An idler gear in a robot's wrist turns on a fixed pin standing out of an aluminium casting. The casting has a reamed 16 mm hole, 30 mm deep. From its face outward, the gear's double-row ball bearing, 20 mm bore, lies between 1.7 and 22.3 mm; its inner ring is about 27.6 mm across, and a cover begins at 26.8 mm. The two meshes push the gear the same way with 2.0 kN each at peak, 12 mm from the casting's face. The pin must also keep the bearing from walking outward. It runs in gear oil, the gear at up to 430 rpm. The yearly number is 300.

The pin is a short cantilever. Both meshes together load it with 4.1 kN at 12 mm, which is 49 Nm at the casting's face. The 16 mm shank there has a section modulus of 402 mm³, so it sees about 120 MPa, and about 290 MPa in the 0.3 mm radius at the step. Heat-treated 42CrMo4 carries that with a good margin.

The shank is 16.04 mm, a press fit, and 26 mm long in the 30 mm hole, so it cannot bottom. The step up to the bearing's seat stops on the casting and sets the pin's height.

The seat is 20.015 mm, slightly tight in the inner ring. A head of 27 mm, 2.5 mm thick, keeps the bearing from moving out. It covers only the inner ring, and it ends 2 mm below the cover.

The pin is turned in one piece from bar. Shank and seat are ground, because both fits depend on hundredths, and the pin is then blackened. A grinding wheel cannot leave a square corner between shank and step, and the radius that it does leave would hold the step off a sharp-edged hole, by up to 0.3 mm. So that corner has a radius of 0.3 mm at most, and the casting's designer is asked for a chamfer of 0.5 mm at the hole's mouth. The chamfer clears the radius and leaves the step a ring 1 mm wide to rest on. The corner between seat and head has the same radius, which the inner ring's own 1 mm corner clears.

The part in FreeCAD (millimetres):

```python
"""Idler pin. z runs into the casting, whose face is at z = 20; the head is at the low end."""

import math
import FreeCAD as App
import Part
from FreeCAD import Vector

PRESS = 0.04
FIT = 0.015

IDLER_BEARING = (20, 47, 20.6)

WHEEL_FACE = 16
WHEEL_HUB = 4
GROUND_R = 0.3  # at most: it must clear the 0.5 chamfer of the casting's hole, and the bearing's corner

EDGE = 0.5
HEAD_R = 27 / 2
SEAT_R = (IDLER_BEARING[0] + FIT) / 2
SHANK_R = (16 + PRESS) / 2
BOTTOM, HEAD, STEP, TOP = -4.8, -2.3, WHEEL_FACE + WHEEL_HUB, 46


def line(*points):
    """The edges through (radius, level) points."""
    return Part.makePolygon([Vector(r, 0, z) for r, z in points]).Edges


def ground(r, z):
    """The ground corner between a shoulder at level z and the cylinder of radius r above it."""
    near = GROUND_R * (1 - math.sqrt(0.5))
    return Part.Arc(
        Vector(r + GROUND_R, 0, z),
        Vector(r + near, 0, z + near),
        Vector(r, 0, z + GROUND_R),
    ).toShape()


profile = [
    *line(
        (0, BOTTOM),
        (HEAD_R - EDGE, BOTTOM),
        (HEAD_R, BOTTOM + EDGE),
        (HEAD_R, HEAD - EDGE),
        (HEAD_R - EDGE, HEAD),
        (SEAT_R + GROUND_R, HEAD),
    ),
    ground(SEAT_R, HEAD),  # seat to head
    *line(
        (SEAT_R, HEAD + GROUND_R),
        (SEAT_R, STEP - EDGE),
        (SEAT_R - EDGE, STEP),
        (SHANK_R + GROUND_R, STEP),
    ),
    ground(SHANK_R, STEP),  # shank to step
    *line(
        (SHANK_R, STEP + GROUND_R),
        (SHANK_R, TOP - EDGE),
        (SHANK_R - EDGE, TOP),
        (0, TOP),
        (0, BOTTOM),
    ),
]

result = Part.Face(Part.Wire(profile)).revolve(Vector(0, 0, 0), Vector(0, 0, 1), 360)
Part.show(result)
```
